- Links the folding hinge of a drone's arm to its motor housing. Four per aircraft, 6,000 a year; cost matters more than the last bit of stiffness.
- Datum: the end at the hinge.
- Hinge root: a 22.1 mm socket, 35.3 mm deep from the datum, with a 3 mm blind rivet in from each side at 21.3 mm.
- Motor housing: a 22.1 mm socket with its floor at 312.8 mm and a 3 mm blind rivet in from each side at 293.3 mm.
- Seen from the motor end, the second pair's axis is turned 93 degrees anticlockwise from the first. This leans the rotor by the 3 degrees it needs.
- The first pair lies level, across the arm.
- The rotor lifts with up to 25 N at 339.3 mm.
- A bundle of leads 7 mm thick runs through, held by a rubber grommet that is cut to suit.
- Outdoors, dry, 0 to 40 °C.

Bending by the rotor's lift decides this tube. The lever from the shaft to the root's mouth is 339.3 - 35.3 = 304 mm, so the moment is 7.6 N m.

Carbon fibre would be stiffest, but cost comes first here, so I use phenolic laminate tube. At 22 mm outside with a 1 mm wall it has a section modulus of 331 mm³ and sees 23 MPa. With a modulus of 10 GPa, the motor rises about 6 mm at full thrust. The 20 mm bore leaves ample room for the leads.

It is sawn to 312.8 mm and drilled in a jig, which holds the 93 degrees between the two 3.1 mm cross holes. The root's hole lies level, on the neutral axis, and costs little strength. The other one does cut the stretched and pressed sides, but only 46 mm from the shaft, where the moment is down to 1.2 N m.

CAD program (FreeCAD, mm):

```python
"""Arm tube CCW."""

import math
import FreeCAD as App
import Part
from FreeCAD import Vector


def sin(angle):
    return math.sin(math.radians(angle))


def cos(angle):
    return math.cos(math.radians(angle))


def polar(radius, angle):
    return radius * cos(angle), radius * sin(angle)


HINGE_R = 191
MOTOR_R = 522.5
RISE = 8
CANT = 3
TUBE_D = 22
TUBE_WALL = 1
TUBE_UP = 16
ROOT_FLOOR = -2.3
POD_X = round((MOTOR_R - HINGE_R + TUBE_UP * sin(RISE)) / cos(RISE), 1)
POD_FLOOR = -26.5
ARM_TUBE_L = POD_X + POD_FLOOR - ROOT_FLOOR
ROOT_RIVET, POD_RIVET, RIVET_HOLE = 19, -46, 3.1


def rivet_hole(angle, z):
    """A drill across the whole tube, 1 mm proud at both ends."""
    x, y = polar(1, angle)
    reach = TUBE_D / 2 + 1
    return Part.makeCylinder(RIVET_HOLE / 2, 2 * reach, Vector(x * reach, y * reach, z), Vector(-x, -y, 0))


def arm_tube_bores(hand):
    """The rivet holes set the rotor's sideways lean."""
    return [rivet_hole(0, ROOT_RIVET - ROOT_FLOOR),
            rivet_hole(90 + hand * CANT, POD_X + POD_RIVET - ROOT_FLOOR)]


hand = 1
outer = TUBE_D
inner = TUBE_D - 2 * TUBE_WALL
length = ARM_TUBE_L
bores = arm_tube_bores(hand)

ring = Part.makeCylinder(outer / 2, length).cut(Part.makeCylinder(inner / 2, length))
for bore in bores:
    ring = ring.cut(bore)

result = ring
Part.show(result)
```
